At the tail of an inspection robot, a block must pass the tether's pull of 1,500 N into two upright steel plates. The plates' inner faces stand 18.3 mm to each side of the tether's axis at the block's inner end and close in by 10° each toward the tether; they end 21 mm further out, and have holes for M3 screws 6.9 mm from the inner end, 8.5 mm above and below the axis. The tether's socket has an 18 mm shank and a 24 mm head that pulls against the inner end, with a nut 27 mm across flats outside; the block is put in from below, works in water, and is needed five times a year.

The plates converge, so the block is a wedge: 36.6 mm wide inside, 28.8 mm outside and 22 mm long. The pull draws it toward the narrow end, so its sides stay pressed on the plates. Its sides are upright, which lets it slide in from below.

Milled stainless 303 suits the water and gives firm threads. An 18.5 mm hole takes the socket's shank. Inside the chamfers, the 24 mm head bears on a ring of about 123 mm², at 1,500/123 = 12 MPa.

The height is 28 mm. That backs the nut's 27 mm flats and leaves 4.75 mm of metal above and below the hole.

Two M3 threads in each slanted side, square to it and 5 mm deep, meet the plates' holes. The four screws carry 375 N each, or 75 MPa on a 5.03 mm² thread. With their drill points the threads end short of the socket's hole.

CAD program (CadQuery, mm):

```python
"""Tether anchor. The tether's axis runs along x at y = 0, z = 47.5, with z up; the block's inner end is at x = 240 and its outer end at x = 262."""

import math
import cadquery as cq

BOTH = (1, -1)
PIPE_Z = 47.5  # the height of the tether's axis
PITCH = {2: 0.4, 2.5: 0.45, 3: 0.5, 4: 0.7, 6: 1}
LEAD_IN = 0.4
TAIL_X = (173, 262)
TAIL_HALF = 30.1
TAIL_ANGLE = 10
ANCHOR_X = 240
ANCHOR_H = 28
TETHER_Z = PIPE_Z
SOCKET_D = 18
SOCKET_HOLE = SOCKET_D + 0.5
TAIL_TIP_SCREWS = [(75, s * 8.5) for s in BOTH]  # along the slanted face, and from the tether's axis


def tapped(plane, spots, d, depth):
    """Blind tapped holes along the plane's normal: the thread and the tapping drill below it."""
    thread = cq.Workplane(plane).pushPoints(spots).circle(d / 2).extrude(depth)
    drill = cq.Workplane(plane).pushPoints(spots).circle((d - PITCH[d]) / 2).extrude(depth + 2 * PITCH[d])
    return thread.union(drill)


def tail_half(x):
    return TAIL_HALF - (x - TAIL_X[0]) * math.tan(math.radians(TAIL_ANGLE))


def tail_plane(s):
    """The slanted face that a tail plate lies on, with x along the slope and the normal into the block."""
    c, n = math.cos(math.radians(TAIL_ANGLE)), math.sin(math.radians(TAIL_ANGLE))
    return cq.Plane(origin=(TAIL_X[0], s * TAIL_HALF, TETHER_Z), xDir=(c, -s * n, 0), normal=(-n, -s * c, 0))


ends = (ANCHOR_X, TAIL_X[1])
anchor = (
    cq.Workplane("XY", origin=(0, 0, TETHER_Z - ANCHOR_H / 2))
    .polyline([(x, s * tail_half(x)) for x, s in zip(ends + ends[::-1], (-1, -1, 1, 1))])
    .close()
    .extrude(ANCHOR_H)
    .edges("|Z")
    .fillet(1)
)

socket = cq.Workplane("YZ", origin=(ANCHOR_X, 0, TETHER_Z)).circle(SOCKET_HOLE / 2).extrude(TAIL_X[1] - ANCHOR_X)
anchor = anchor.cut(socket).faces("<X").edges("%CIRCLE").chamfer(LEAD_IN)

for s in BOTH:
    anchor = anchor.cut(tapped(tail_plane(s), TAIL_TIP_SCREWS, 3, 5))

result = anchor
```
